A skateboard truck steers on a ball-ended aluminium pivot that rests in a blind socket in the baseplate. Design the soft liner between them. It should stop rattle, let the pivot swing and be easy to replace.

Take the middle of the socket's rim as datum. The socket is 16 mm across, straight for 8.5 mm, then closes in a 118° drill point. The pivot is 11.8 mm across with a half-ball end; the ball's centre lies 4 mm below the rim, on the socket's line. In a full turn the pivot spins and also tips by up to 11° from that line.

A hard landing presses 1,270 N into the liner. Grit and water reach it. Nothing else may hold it in, and the pivot must still turn freely enough to centre itself. 40,000 a year.

TPU is soft enough to quieten the pivot and can be injection moulded in one shot, gated at the tip.

The outside copies the socket but is 0.5 mm larger, at 16.5 mm, so the cup grips without glue. That squeeze also closes the bore. The seat is therefore moulded at 12.3 mm and closes to about the pivot's 11.8 mm; moulded at 11.8 mm it would pinch the pivot and resist centring.

The seat is a half ball under a mouth that opens to 12.7 mm. When the pivot tips by 11°, the soft lip has to give. The wall is 2.1 mm at the seat and the floor 2.5 mm. The tip is cut flat at 12.4 mm, 0.9 mm short of the drill point.

A landing presses 1,270 / 109 = 11.6 MPa into the floor. Whether the urethane keeps its shape under repeated landings has to be tested.

The model, in CadQuery:

```python
"""Pivot cup."""

from math import radians, sqrt, tan
import cadquery as cq

CUP_D = 16
CUP_DEPTH, DRILL_POINT = 8.5, 118
PIVOT_D = 11.8
PIVOT_DEPTH = 4  # the ball's centre below the cup's rim
CUP_L, CUP_GRIP = 12.4, 0.5  # the pivot cup is moulded larger than its socket, and the pivot keeps it in
CUP_SEAT, CUP_BORE = PIVOT_D + CUP_GRIP, 12.7  # as moulded: the socket closes both by the grip, and the seat then just fits the pivot


def slope(degrees):
    return tan(radians(degrees))


cup_r, seat_r = (CUP_D + CUP_GRIP) / 2, CUP_SEAT / 2
point_l = CUP_D / 2 / slope(DRILL_POINT / 2)
end_r = cup_r * (CUP_DEPTH + point_l - CUP_L) / point_l  # the flat that cuts off the drill point

depth = PIVOT_DEPTH - CUP_GRIP / 2  # the ball rests on the seat's floor
cup = (
    cq.Workplane("XZ")
    .moveTo(0, -CUP_L)
    .lineTo(end_r, -CUP_L)
    .lineTo(cup_r, -CUP_DEPTH)
    .lineTo(cup_r, 0)
    .lineTo(CUP_BORE / 2, 0)
    .lineTo(seat_r, -depth)
    .threePointArc((seat_r / sqrt(2), -depth - seat_r / sqrt(2)), (0, -depth - seat_r))
    .close()
    .revolve(360, (0, 0, 0), (0, 1, 0))
)

result = cup
```
